Rear axle for a small toy that crawls on two front feet and trails two free wheels.

Datum is the middle of the body. The axle turns in a 2.3 mm hole through a pine block 20 mm wide, centred on the datum. Outside the block, two soft collars with 1.7 mm bores grip it. A plastic wheel is pushed on each end: its blind bore guides at 1.85 mm, grips at 1.70 ± 0.035 mm and stops 1 mm short of the wheel's outer face. The tyre's centre lies 0.65 mm inboard of the bore's end.

The front feet touch down 40 mm either side of the datum. The rear must stand wider than that, yet stay within 120 mm over the wheels.

Worst load: a hand pushing down with 25 N, 7.5 mm off centre, right above the axle. It must not rust in a cupboard. Quantity: 50,000 a year.

A straight wire is enough: the block is the bearing and the wheels grip by their bores. Those bores call for 1.8 mm wire held to h10 (1.76 to 1.80), which is always tight in the 1.70 mm land and free in the 2.3 mm hole.

I cut it 100 mm long. The tyres then stand 98.7 mm apart, well outside the feet, and the width over the wheels is 102 mm.

That width costs strength. The nearer wheel takes 14.4 N of the 25 N, and 14.4 × 39.35 = 567 N·mm at the block's face. Over 0.573 mm³ that is 990 MPa. Only hard-drawn wire will do; at 1300 MPa tensile it is close to yielding, and a longer axle would be closer still.

The wire is bought galvanised; its cut ends stay bare, but sit inside the hubs once the wheels are on. A 0.3 mm chamfer on each end helps it into collars and wheels.

The model, in CadQuery:

```python
"""Axle."""

import cadquery as cq

SHAFT_BORE_D = 1.8
WIRE_D, WIRE_CHAMFER = SHAFT_BORE_D, 0.3
AXLE_L = 100

result = (
    cq.Workplane("YZ")
    .workplane(offset=-AXLE_L / 2)
    .circle(WIRE_D / 2)
    .extrude(AXLE_L)
    .edges("%CIRCLE")
    .chamfer(WIRE_CHAMFER)
)
```
